Five feet carry a bench robot of up to 1.5 kg that may hold another 0.6 kg, so the set bears 21 N. Each is bonded under a 3 mm acrylic base, centred on a 4.5 mm hole in it. A screw head and washer at the middle of the base hang 6.4 mm below the acrylic and must clear the bench. The robot may also be fixed to a stand by one M4 screw from below into each foot, and that screw must put no clamping load on the acrylic. Use is dry and indoors. Fifty are needed a year.

The M4 screw needs a thread that holds without help from the acrylic, so the foot is aluminium, turned from bar and tapped. Screw tension then stays between the foot and the stand.

Its height is 7 mm, which leaves 0.6 mm under the hanging screw head. The side tapers from 18 mm at the bonded face to 15 mm at the sole.

An 11 mm recess, 2 mm deep, keeps the bonded face away from the thread and leaves 5 mm of thread below it. The remaining ring has π/4 x (18² - 11²) = 159 mm² for adhesive. Even if one foot carried all 21 N, the pressure would be only 0.13 MPa. The thread runs through, so a stud can pass up into the base's hole to centre the foot during bonding.

CAD program (build123d, mm):

```python
"""Ring foot."""

from build123d import *

FOOT_D = 18
FOOT_SOLE_D = 15
FOOT_BORE = 11
FOOT_H = 7
FOOT_RECESS = 2  # below it each foot is tapped M4: a screw up through a bench or stand clamps the foot alone, and none of the acrylic
M4 = 4


def turned(profile):
    """The half section (r, z) of a round piece."""
    return Plane.XZ * Face(Wire.make_polygon(profile))


with BuildPart() as foot:
    revolve(turned([(0, 0), (FOOT_SOLE_D / 2, 0), (FOOT_D / 2, FOOT_H), (0, FOOT_H)]), Axis.Z)
    with Locations((0, 0, FOOT_H)):
        CounterBoreHole(M4 / 2, FOOT_BORE / 2, FOOT_RECESS)

result = foot.part
```
